The robot's head has a hood that is lowered over its arm from above. This piece closes the hood's flat rear.

Heights are from the hood's bottom edge, widths from its centre line, seen with the hood's nose towards you and left as minus. The hood's side walls have their inner faces at ±448 mm, and its lid's underside is 308 mm up.

Two things pass through the rear. The arm is 480 mm wide, centred, with its top at 182 mm. Three lines, up to 12 mm thick, run at -410 mm, one above the other, between 219 and 253 mm up. All are in place before the hood goes on, and stay when it comes off.

It carries nothing but helps to keep the hood in shape. The head moves at up to 1.9 m/s, so it should be light. Twelve a year.

Since the hood drops over arm and lines, both openings must run out at the bottom edge. Closed holes would mean unplugging the lines at each service.

The piece is a flat plate of 896 x 308 mm that fits between the side walls and under the lid, where it is welded. In 2 mm 5052 aluminium it welds well to a sheet hood and weighs little. Laser cutting gives the whole outline at once, with no folds.

The arm's opening is 488 mm wide and 189 mm high, which leaves 4 mm each side and 7 mm above. The slot for the lines is 40 mm wide, from -430 to -390 mm, and 267 mm high: 14 mm of room each side of the thickest line and 14 mm above the top one.

Above the slot 41 mm of plate remains, and above the arm 119 mm, so the rear still ties both side walls together. The openings' upper corners are rounded.

CAD program (CadQuery, mm):

```python
"""Hood back. The hood's bottom edge lies at z = 13, its centre line at x = 0 and the plate's rear face at y = -137; the nose looks along -y."""

import cadquery as cq

HOOD_R, HOOD_BACK, HOOD_BOTTOM, HOOD_TOP, HOOD_T = 450, -137, 13, 323, 2
HOOD_NOTCH, HOOD_CABLE_NOTCH = (244, 202), (-430, -390, 280)


def panel(size, at=(0, 0)):
    return cq.Workplane("XZ", origin=(0, HOOD_BACK, 0)).center(*at).rect(*size).extrude(HOOD_T)


def window(size, at=(0, 0), radius=8):
    return panel(size, at).edges("|Y").fillet(radius)


def make_hood_back():
    half, top, (arm, arm_top), (left, right, cable_top) = HOOD_R - HOOD_T, HOOD_TOP - HOOD_T, HOOD_NOTCH, HOOD_CABLE_NOTCH
    return (
        panel((2 * half, top - HOOD_BOTTOM), (0, (HOOD_BOTTOM + top) / 2))
        .cut(window((2 * arm, 2 * arm_top), radius=5))
        .cut(window((right - left, 2 * cable_top), ((left + right) / 2, 0)))
    )


result = make_hood_back()
```
